The plastic side covers of a medical console need a hold near their front edges, with no fixing visible from outside. One rail serves each side.

Looking down on one corner, with x from the console's centre and y toward its front (mm):

- A frame post, 30 square, has its front face at y 305 and is centred on x 130. M4 threads sit in that face at heights 375 and 675.
- The side cover's inner face is flat at x 187, back from about y 309, and at heights from 279 to 779.
- A front cover's rim comes as near as y 311, out to x 148; screw heads must stay behind it.

The rail carries the cover's weight and the push of a hand. The covers vary by some tenths of a millimetre, and the rail must allow for that. Dry, indoors. 400 a year.

With no fixing allowed outside, the rail is bonded to the cover and screwed to the post. An angle gives one face for each: 2 mm S235, zinc-plated, laser-cut and folded once.

The bonded leg is 70 mm wide and 480 mm long. This broad strip suits foam tape, which also takes up the cover's variation. The tape is 1 mm thick, so the bonded face lies at x 186. At x 187, right on the cover's own face, it would leave the tape no room, and the play in the screw holes gives back only 0.5 mm. The other leg runs in from x 186 to 118, so it overlaps 27 mm of the 30 mm post. Its outer face is at y 307. The low head of an M4 button screw then ends at about 309, behind the front cover's rim.

The bend is 4 mm outside, so the bonded face is flat before the cover's own corner begins. Two 5 mm holes, 300 mm apart, give the M4 screws some play for setting the cover. The rail is symmetrical about its mid-height, so the same rail turned over fits the other side.

CAD program (build123d, mm):

```python
"""Cover rail. x and y are the brief's; z = 0 is the rail's mid-height, 525 in the brief's heights."""

import math
from build123d import *

X, Y, Z = Vector(1, 0, 0), Vector(0, 1, 0), Vector(0, 0, 1)
SIDES = (-1, 1)
DOWN = (Align.CENTER, Align.CENTER, Align.MAX)
CLEAR = {3: 3.4, 4: 4.5, 5: 5.5, 6: 6.6, 8: 9, 10: 11, 12: 13.5}
FLANK_WALL = 3


def aim(at, way, across=None):
    """A place at a point, with its z along a way."""
    return Location(Plane(Vector(at), x_dir=across, z_dir=Vector(way)))


def outline(corners, inset=0):
    """A closed outline through (x, y) corners, moved inward by inset; a third number rounds the corner."""
    turn = sum(a[0] * b[1] - b[0] * a[1] for a, b in zip(corners, [*corners[1:], corners[0]]))
    corners = list(corners if turn > 0 else corners[::-1])
    points, moved = [Vector(c[:2]) for c in corners], []
    for k, corner in enumerate(corners):
        a, b = (Z.cross(points[(k + i) % len(points)] - points[k + i - 1]).normalized() for i in (0, 1))
        radius = corner[2] - inset * math.copysign(1, a.cross(b).Z) if len(corner) == 3 else 0
        moved.append((points[k] + (a + b) * (inset / (1 + a.dot(b))), radius))
    with BuildSketch() as sketch:
        Polygon(*[point for point, _ in moved], align=None)
        for point, radius in moved:
            if radius > 0:
                fillet(sketch.vertices().sort_by_distance(point)[0], radius)
    return sketch.sketch


def drill(places, d, depth, skip=0, mode=Mode.SUBTRACT):
    """Holes in the part at hand, down the z of each place, from skip under it."""
    with Locations(*[place * Pos(0, 0, -skip) for place in places]):
        Cylinder(d / 2, depth, align=DOWN, mode=mode)


FRAME_TUBE = 30
POST_X = 130
POST_Y = 290
POST_FACE = POST_Y + FRAME_TUBE / 2
RAIL_SHEET, COVER_RAIL, COVER_RAIL_Z = 2, {-1: 480, 1: 540}, {-1: 525, 1: 550}  # lengths and mid-heights: -1 is the front rail, made here; 1 is a longer one for the rear
COVER_RAIL_SCREW = 150
TAPE = {-1: 1, 1: 0}  # thickness of the foam tape between cover and rail; the rear rail is screwed through the cover and has none
DOOR_SCREW_Z = [COVER_RAIL_Z[1] + 245 * k for k in (-1, 0, 1)]
CABINET_HALF = 190
HORN_SCREWS = [(248, 752), (248, 808), (290, 762), (290, 808)]
end = -1

t, x, y = RAIL_SHEET, CABINET_HALF - FLANK_WALL - TAPE[end], POST_FACE + RAIL_SHEET
with BuildPart() as rail:
    with BuildSketch():
        add(outline([(POST_X - 12, y - t), (POST_X - 12, y), (x, y, 2 * t), (x, y - 70), (x - t, y - 70), (x - t, y - t, t)]))
    extrude(amount=COVER_RAIL[end] / 2, both=True)
    drill([aim((POST_X, y, s * COVER_RAIL_SCREW), Y) for s in SIDES], 5, t)
    if end > 0:
        drill([aim((POST_X, y, z - COVER_RAIL_Z[end]), Y) for z in DOOR_SCREW_Z], 5, t)
        drill([aim((x, hy, s * (hz - COVER_RAIL_Z[end])), X) for s in SIDES for hy, hz in HORN_SCREWS], CLEAR[6], t)

result = rail.part
```
